The solder needle beside the iron must be aimed by hand and then stay put. This joint links the upright rod that carries it to the swivel that holds the needle.

Datum: where the swivel's axis crosses the rod's. The rod is 5 mm thick and its lower end is 10 mm above that point. The swivel has a level spigot, 5 mm thick and 12 mm long, whose shoulder bears on the joint 6 mm from the rod's axis. The joint has to turn and slide on the rod, the spigot has to turn in the joint, and each is locked separately with a hex key.

If the needle blocks, the wire twists the joint about the rod with up to 0.22 N m. Flux fumes and the heat of the iron reach it, and the hot parts start about 16 mm away. 300 a year.

Two 5.1 mm holes square to each other in a round bar, and a set screw for each, are all this needs. The swivel's shoulder sits 6 mm from the axis, so the bar is 12 mm thick, and the spigot ends flush at the back. I turn it from 303 stainless, which stands the flux and keeps good M3 threads in a 3.45 mm wall.

The rod's hole is 5.1 mm wide and 12 mm deep from the top. The spigot's hole crosses 10 mm lower, with 7.4 mm of solid metal between, so neither pin disturbs the other. One set screw presses on the rod from the side; the other comes up from the bottom against the spigot. The lower end stands 8 mm below the cross hole's axis to give that screw 5.4 mm of thread.

To hold 0.22 N m at 2.5 mm radius with friction of 0.15 on two sides, the screw must press with about 290 N, which an M3 does easily.

The part in CadQuery (millimetres):

```python
"""Rod clamp. Origin where the swivel's spigot crosses it."""

import cadquery as cq

ROD_Z = (44, 108)
ROD_CLAMP_R = 6
NEEDLE_Z = 34

r = ROD_CLAMP_R
clamp = (
    cq.Workplane("XY", origin=(0, 0, -8))
    .circle(r)
    .extrude(30)
    .faces("<Z or >Z")
    .edges()
    .chamfer(0.5)
)
bore = cq.Workplane("XY", origin=(0, 0, 22)).circle(5.1 / 2).extrude(-(22 + NEEDLE_Z - ROD_Z[0]))
cross_hole = cq.Workplane("XZ").circle(5.1 / 2).extrude(r, both=True)
side_tap = cq.Workplane("XZ", origin=(0, -r, 16)).circle(3 / 2).extrude(-r)
end_tap = cq.Workplane("XY", origin=(0, 0, -8)).circle(3 / 2).extrude(8)

result = clamp.cut(bore).cut(cross_hole).cut(side_tap).cut(end_tap)
```
